- Closes the top of the bay in which a palletizing robot's column stands.
- Datum: column axis x = y = 0.
- Welded on a three-sided wall with outer faces at x = -262 and y = ±210, corners rounded to 20 mm. The next roof sheet begins at x = 130.5. Under this seam lies a flange of the partition between the two bays, level with the walls' top edge; it begins at x = 116 and must close the seam from below.
- The column's head, 230 mm square, lies directly under it, with M5 threads at (±102, ±102). The robot's cast foot, Ø206 with a flat pad whose corners reach 109 mm from the axis, must seat on that head and not on the roof.
- Side panels are screwed up to it with M5 at x = -50 and 73, y = ±190.
- A hose box stands on M5 spacers at (-162, -55) and (-162, 70). Its tubes pass at (-182, 129) in a grommet for a Ø30 hole.
- 100 a year.

No robot load may pass through this sheet, so its main feature is a Ø222 hole. The foot stands in it with 8 mm of air, but only 2 at the pad's corners, and rests on steel. The screws at (±102, ±102) lie 144 mm from the axis, well outside the hole, and tie the roof to the column.

That support allows plain 2 mm DC01, the thickness that suits welding to sheet walls. It stays flat: the walls stiffen two corners and the column's head the middle, so a flange would add nothing but a bend.

The outline ends at x = 129.5, 1 mm before the next sheet, which allows for paint and tolerance. It laps the partition's flange by 13.5 mm, so the gap doesn't open into the bay. The laser cuts it together with ten Ø5.5 holes and the Ø30 hole for the grommet.

The part in CadQuery (millimetres):

```python
"""Bay roof."""

import cadquery as cq

CLEAR = {3: 3.4, 4: 4.5, 5: 5.5, 6: 6.6, 8: 9, 10: 11, 12: 13.5}
CROWN_SCREW = 102
SHEET = 2
CAB_X0 = -262
CAB_HALF = 210
CORNER = 20
ROOF_SEAM = 130
BAY_SCREWS = (-50, 73)
BAY_SCREW_Y = CAB_HALF - 20
BOX_X = -162
BOX_Y = 25
BOX_POSTS = (-80, 45)
BOX_HOSE_Y = 104
GROMMET_HOLE = 30
FOOT_D = 206


def corners(x, y, at=(0, 0)):
    return [(at[0] + a * x, at[1] + b * y) for a in (-1, 1) for b in (-1, 1)]


BOX_SPOTS = [(BOX_X, BOX_Y + y) for y in BOX_POSTS]
ROOF_WIRE = (BOX_X - 20, BOX_Y + BOX_HOSE_Y)
BAY_SPOTS = [(x, side * BAY_SCREW_Y) for side in (-1, 1) for x in BAY_SCREWS]


def make_bay_roof():
    return (
        cq.Workplane("XY", origin=(CAB_X0, -CAB_HALF, 0))
        .box(ROOF_SEAM - 0.5 - CAB_X0, 2 * CAB_HALF, SHEET, centered=False)
        .edges("|Z and <X")
        .fillet(CORNER)
        .faces(">Z")
        .workplane(origin=(0, 0, SHEET))
        .pushPoints([(0, 0)])
        .hole(FOOT_D + 16)
        .pushPoints(corners(CROWN_SCREW, CROWN_SCREW) + BAY_SPOTS + BOX_SPOTS)
        .hole(CLEAR[5])
        .pushPoints([ROOF_WIRE])
        .hole(GROMMET_HOLE)
    )


result = make_bay_roof()
```
